Needed: the sheet that closes the lower front of a cabinet, 150 a year. It takes kicks and knees, nothing more. It is screwed on from outside, before the cabinet's lid goes on.

Origin: middle of the cabinet, on the floor; the front is at -y. The frame offers two rails. The lower one has its front face at y = -391, from z = 100 to 140, with pilot holes at z = 120. The upper one has its top at z = 558.5, from y = -391 to -351, with pilot holes at y = -371. The holes are at x = ±380 and ±880 in both, for 4.2 mm tapping screws that also earth the sheet. The sheets above rest on this panel over the upper rail and share its screws. Their faces are at y = -415, and this panel's main face should be flush with them. A drawer begins at z = 562. End trims begin at x = ±967.

The main face has to stand 24 mm in front of the rails, so the panel is a shallow tray. I bend it from 1.5 mm DC01, laser cut and powder coated.

From below, a 40 mm strip lies on the lower rail and takes four screws from the front. A step brings the sheet out to y = -415 at z = 140. The face goes up to z = 560, then turns back 60 mm as a sill on the upper rail, where four more screws come in from above.

A flat face 1,930 × 420 mm would drum and dent. The folds stiffen its top and bottom, and I add an 18 mm flange at each end, kept 4.25 mm short of the corners so that the bends don't collide. The end faces stop 2 mm before the trims. Screw holes are 5.5 mm, bare of paint round them for earthing. The sheet's outer edges are broken by 0.3 mm.

CAD program (CadQuery, mm):

```python
"""Front panel."""

import cadquery as cq

SHEET, BEND = 1.5, 2
RETURN, CORNER = 18, BEND + 1.5 * SHEET  # flanges round the front's sheets; how far short of a corner each ends
EDGE_BREAK = 0.3  # the outer sheets' cut edges are deburred on both sides
TUBE = 40
TUBE_CORNER = 4


class CABINET:
    half, front, band_z, bottom, trim_front = 965, -415, 560, 100, -395


TRIM_PLAY = 2.5  # between the welded frame and the end trims, all round


class FRAME:
    front = CABINET.trim_front + SHEET + TRIM_PLAY
    holes = (380, 880)


class PANEL_SCREW:
    clear = 5.5


def folded(corners, thick=SHEET, bend=BEND):
    """Section of a bent sheet. corners: its outer face, with the metal to the right of the way they run."""
    outer = [cq.Vector(*p) for p in corners]
    ways = [(b - a).normalized() for a, b in zip(outer, outer[1:])]
    inward = [cq.Vector(w.y, -w.x) for w in ways]
    inner = [p + (a + b) * (thick / (1 + a.dot(b))) for p, a, b in zip(outer, inward[:1] + inward, inward + inward[-1:])]
    face = cq.Sketch().polygon(inner + outer[::-1] + inner[:1])
    for k in range(1, len(corners) - 1):
        to_right = ways[k - 1].cross(ways[k]).z < 0
        for p, r in ((outer[k], bend + thick * to_right), (inner[k], bend + thick * (not to_right))):
            face = face.reset().vertices(cq.NearestToPointSelector(p.toTuple())).fillet(r)
    return face.reset()


def tray(folds, half, leg, flange=RETURN):
    """A bent sheet, one leg of which has a flange at each end too."""
    start, end = cq.Vector(0, *folds[leg]), cq.Vector(0, *folds[leg + 1])
    along = (end - start).normalized()
    across = cq.Plane(start + along * CORNER, (1, 0, 0), along * -1)
    sheet = (
        cq.Workplane("YZ", origin=(CORNER - half, 0, 0))
        .placeSketch(folded(folds))
        .extrude(2 * (half - CORNER))
    )
    flanges = (
        cq.Workplane(across)
        .placeSketch(folded([(-half, -flange), (-half, 0), (half, 0), (half, -flange)]))
        .extrude(2 * CORNER - (end - start).Length)
    )
    return sheet.union(flanges)


def break_edges(sheet):
    """Both sides of every cut edge so far. The screw holes follow, and stay square."""

    def is_across(edge):
        return abs(edge.Length() - SHEET) < 1e-4

    return (
        sheet.faces()
        .filter(lambda face: any(is_across(edge) for edge in face.Edges()))
        .edges()
        .filter(lambda edge: not is_across(edge))
        .chamfer(EDGE_BREAK)
    )


C = CABINET
POST_Z = C.bottom + TUBE
SILL_Y = FRAME.front + TUBE - TUBE_CORNER
FRONT_FOLDS = [(FRAME.front - SHEET, C.bottom), (FRAME.front - SHEET, POST_Z), (C.front, POST_Z), (C.front, C.band_z), (SILL_Y, C.band_z)]
RAIL_X = [side * x for x in FRAME.holes for side in (-1, 1)]
LOW_RAIL_Z = C.bottom + TUBE / 2
FRONT_Y = FRAME.front + TUBE / 2

part = break_edges(tray(FRONT_FOLDS, C.half, 2))
for face in (
    cq.Workplane("XZ", origin=(0, FRAME.front - SHEET, LOW_RAIL_Z)),
    cq.Workplane("XY", origin=(0, FRONT_Y, C.band_z)),
):
    part = part.cut(
        face.pushPoints([(x, 0) for x in RAIL_X])
        .circle(PANEL_SCREW.clear / 2)
        .extrude(-SHEET)
    )

result = part
```
